Please design the cover for an electronics housing worn on the forearm. Students must see the boards through it, and it is taken off for repairs.

Datum is the centre of the housing's rim. The rim has a recess 155 × 95 mm and 3 mm deep, with 2.5 mm corner radii. In it a ledge runs round an opening of about 151 × 91 mm, but for a 34 mm gap in one short side and a 10 mm gap in one long side. Four M3 threads lie at x ±72.5 and y ±42.5 mm. The cover should end flush with the rim.

Someone may lean on its middle with 50 N. A radio lies 1.6 mm under the ledge's level and must not be touched. Use is indoors and dry. We need 25 a year.

The cover has to be clear, flat and stiff enough to stay off the radio. Cast acrylic sheet, laser-cut, gives all three without tooling.

The recess sets the thickness at 3 mm. As a plate resting on the ledge it sags about 0.17 × 50 × 91² / (3000 × 3³) = 0.9 mm under 50 N, which leaves 0.7 mm over the radio.

At 154 × 94 mm it has 0.5 mm of play on every side. Its corners have a 1.5 mm radius and clear the recess's 2.5 mm corners by about 0.3 mm. The four holes are 3.8 mm for M3 screws, so 0.4 mm of error in any thread's place does no harm and the acrylic is not wedged.

The part in OpenSCAD (millimetres):

```openscad
// Lid. Its origin is the middle of its underside, 3 mm below the centre of the housing's rim; +z points out of the housing.

$fn = 96;

box_l = 160;
box_w = 100;
box_wall = 2.5;
lid_t = 3;
lid_gap = 0.5;
lid_corner = 1.5;
lid_hole = 3.8;
lid_l = box_l - 2 * (box_wall + lid_gap);
lid_w = box_w - 2 * (box_wall + lid_gap);
post_in = 7.5;
posts = [for (x = [post_in, box_l - post_in], side = [-1, 1]) [x, side * (box_w / 2 - post_in)]];
lid_holes = [for (p = posts) [p[0] - box_l / 2, p[1]]];

module rounded_rectangle(length, width, corner) {
    offset(r = corner)
        square([length - 2 * corner, width - 2 * corner], center = true);
}

linear_extrude(height = lid_t)
    difference() {
        rounded_rectangle(lid_l, lid_w, lid_corner);
        for (p = lid_holes)
            translate(p)
                circle(d = lid_hole);
    }
```
